In a small diaphragm pump this part ties the motor to the pump head; the datum is where the upright motor shaft's axis crosses the level axis of the rod. The motor's lower face is 9.5 mm up, with a boss 6 mm across and 1.6 mm deep and two M2 threads 12.4 mm apart, square to the rod; 13 mm along the rod, a rubber rim from 14 to 17 mm across is clamped by a 20 mm square plate, whose four screws stand on a 15 mm square and reach 4.7 mm past that plane. The rod's eye, 9.4 mm wide, is passed through from the head's side, and an eccentric on the shaft sweeps 3.75 mm about it up to 6.7 mm high. Against a blocked filter the rod's force is 0.06 MPa x 90 mm² = 5.4 N at 4,500 strokes a minute; 20,000 a year.

Two faces at right angles must keep their places: a shelf for the motor and a plate for the rubber. If the plate warps, the pump leaks. I mould both as one piece in PBT with 30% glass, which is stiff and creeps little under the screws. But its fibres make it shrink unevenly, which can warp the plate: the face to the rubber must come out flat within 0.1 mm, half of the 0.2 mm by which the rim is squeezed. The mould opens along the bore, and two slides form the shelf and its holes.

The plate is 20 mm square to match the part that clamps it. Its 14 mm bore leaves the whole rubber rim supported and lets the rod's eye through. It is 5 mm thick, so it takes the full 4.7 mm of the screws in 1.75 mm pilots; the last 1.8 mm is their point, which leaves 2.9 mm of full thread to grip.

The shelf is 2 mm thick. M2 x 4 screws then enter the motor by 2 mm, and the eccentric keeps 7.5 - 6.7 = 0.8 mm below it. A 6.2 mm hole centres the motor's boss.

The rod's force acts 8.5 mm below the middle of the shelf and bends it most across its three holes, where 8.4 mm of width is left: 5.4 x 8.5 / (8.4 x 2² / 6) = 8.2 MPa, which is little for this plastic.

The model, in build123d:

```python
"""Pump bracket."""

from math import radians, tan
from build123d import *

DRAFT = 0.6
SLOPE = tan(radians(DRAFT))
PILOT = 1.75
BORE = 14
STACK = 20
STACK_SCREWS = 15
BRACKET_X = 13
BRACKET_T = 5
MOTOR_Z = 9.5
MOTOR_HOLES = 12.4
SHELF_T = 2


def turned(*profile):
    """A solid about Z from (radius, z) corners."""
    with BuildPart() as body:
        with BuildSketch(Plane.XZ):
            Polygon(*profile, align=None)
        revolve(axis=Axis.Z)
    return body.part


def post(d, z0, z1):
    """A round boss or core pin: d across at z0, and thicker by its draft at z1."""
    return turned((0, z0), (d / 2, z0), (d / 2 + abs(z1 - z0) * SLOPE, z1), (0, z1))


def stack_plate(thickness, hole):
    with BuildPart() as plate:
        with BuildSketch():
            RectangleRounded(STACK, STACK, 2.4)
        extrude(amount=thickness, taper=DRAFT)
        with GridLocations(STACK_SCREWS, STACK_SCREWS, 2, 2):
            Hole(hole / 2)
    return plate.part


with BuildPart() as bracket:
    with Locations(Pos(BRACKET_X, 0, 0) * Rot(0, -90, 0)):
        add(stack_plate(BRACKET_T, PILOT))
        add(post(BORE, BRACKET_T, 0), mode=Mode.SUBTRACT)
    with BuildSketch(Plane.XY.offset(MOTOR_Z)):  # motor shelf
        RectangleRounded(10, STACK - 1, 4)
        Rectangle(BRACKET_X - BRACKET_T, STACK - 1, align=(Align.MIN, Align.CENTER))
        Circle(3.1, mode=Mode.SUBTRACT)
        with GridLocations(0, MOTOR_HOLES, 1, 2):
            Circle(1.1, mode=Mode.SUBTRACT)
    extrude(amount=-SHELF_T)

result = bracket.part
```
